This ring is the turning body of a robot's hub-motor wheel, and joins tyre, magnets and two side covers that hold the bearings. Positions are along the axle from the tyre's middle, outward positive. The tyre is bonded on: bore 146 mm, width 44 mm. A magnet ring with its own steel back, 124 mm across, is bonded inside from −13 to +9. The covers are 4 mm thick with pilots of 142 mm; they seat at +14 and −18, each with six M3 screws on a 132 mm circle, at 30 degrees and every 60. A trim disc's snap fingers pass the outer cover through four of its six holes, at 0 degrees and every 60 on a 131 mm circle; they reach to +11 and need 8 mm across. The wheel sees 12 N·m and shocks of about 1,500 N indoors. A thousand are needed a year.

Magnets and both bearing covers must run true to each other, so all their seats belong in one piece. The magnet ring brings its own iron, which leaves me free to use aluminium. I turn 6061-T6 from thick tube: little metal is cut away, and a casting would need the same seats machined.

The magnet bore is 124 mm and ends at +9 against a land of 120 mm bore, so the ring is pushed in from the inner side to a stop. Both cover seats are 142 mm. The outer one is 8 mm deep, so a 4 mm cover leaves 4 mm for its screw heads.

The wall beside the magnets is 11 mm thick, enough for M3 threads 7.5 mm deep with 2.5 mm of metal left toward the magnets. Six blind pockets of 8.5 mm, 3.5 mm deep, give the fingers room to spring out behind the cover. At 12 N·m the magnets' bond carries only about 0.02 MPa.

CAD program (FreeCAD, mm):

```python
"""Rim."""

import math
import FreeCAD as App
import Part
from FreeCAD import Vector

PITCH = {3: 0.5, 4: 0.7, 5: 0.8, 6: 1, 8: 1.25, 10: 1.5}
CORE = {3: 2.5, 4: 3.3, 5: 4.2, 6: 5, 8: 6.8, 10: 8.5}
TAP_DEPTH = {3: 7.5, 4: 9, 6: 17, 8: 16}  # of blind threads


def polar(r, angle):
    return r * math.cos(math.radians(angle)), r * math.sin(math.radians(angle))


def tan(angle):
    return math.tan(math.radians(angle))


RIM_R = 73
RIM_HALF = 22
COVER_R = 71
OUTER_SEAT = 14
INNER_SEAT = -18
MAGNET_R = 62
STACK = (-13, 9)
COVER_BOLTS = [polar(66, 30 + 60 * k) for k in range(6)]
FINGER_HOLES = [polar(65.5, 60 * k) for k in range(6)]
FINGER_POCKET = (8.5, 3.5)
RIM_OUTER_BORE = [(COVER_R + 0.6, RIM_HALF), (COVER_R, RIM_HALF - 0.6), (COVER_R, OUTER_SEAT), (60, OUTER_SEAT)]
RIM_INNER_BORE = [(COVER_R + 0.6, -RIM_HALF), (COVER_R, 0.6 - RIM_HALF), (COVER_R, INNER_SEAT), (MAGNET_R + 0.6, INNER_SEAT), (MAGNET_R, INNER_SEAT + 0.6),
                  (MAGNET_R, STACK[1]), (60, STACK[1])]


def at(spots, z=0, flip=False):
    """Places at a height z; flip turns them over."""
    turn = App.Rotation(Vector(1, 0, 0), 180 if flip else 0)
    return [App.Placement(Vector(x, y, z), turn) for x, y in spots]


def bore(d, depth):
    return Part.makeCylinder(d / 2, depth, Vector(0, 0, -depth))


def drilled(d, depth, point=140):
    """A blind hole that ends in the drill's point."""
    tip = d / 2 / tan(point / 2)
    return bore(d, depth).fuse(Part.makeCone(0, d / 2, tip, Vector(0, 0, -depth - tip)))


def tapped(d, depth=None, point=140):
    depth = depth or TAP_DEPTH[d]
    return bore(d, depth).fuse(drilled(CORE[d], depth + 3 * PITCH[d], point))


def turned(points):
    """The solid that a profile of (radius, z) sweeps about z."""
    corners = [Vector(r, 0, z) for r, z in points]
    profile = Part.Face(Part.makePolygon(corners + corners[:1]))
    return profile.revolve(Vector(0, 0, 0), Vector(0, 0, 1), 360)


rim = turned([(RIM_R, RIM_HALF), *RIM_OUTER_BORE, *reversed(RIM_INNER_BORE), (RIM_R - 0.6, -RIM_HALF), (RIM_R, 0.6 - RIM_HALF)])

pocket = bore(*FINGER_POCKET)
for place in at(FINGER_HOLES, OUTER_SEAT):
    rim = rim.cut(pocket.transformed(place.toMatrix()))

thread = tapped(3)
for place in at(COVER_BOLTS, OUTER_SEAT) + at(COVER_BOLTS, INNER_SEAT, flip=True):
    rim = rim.cut(thread.transformed(place.toMatrix()))

result = rim.removeSplitter()
Part.show(result)
```
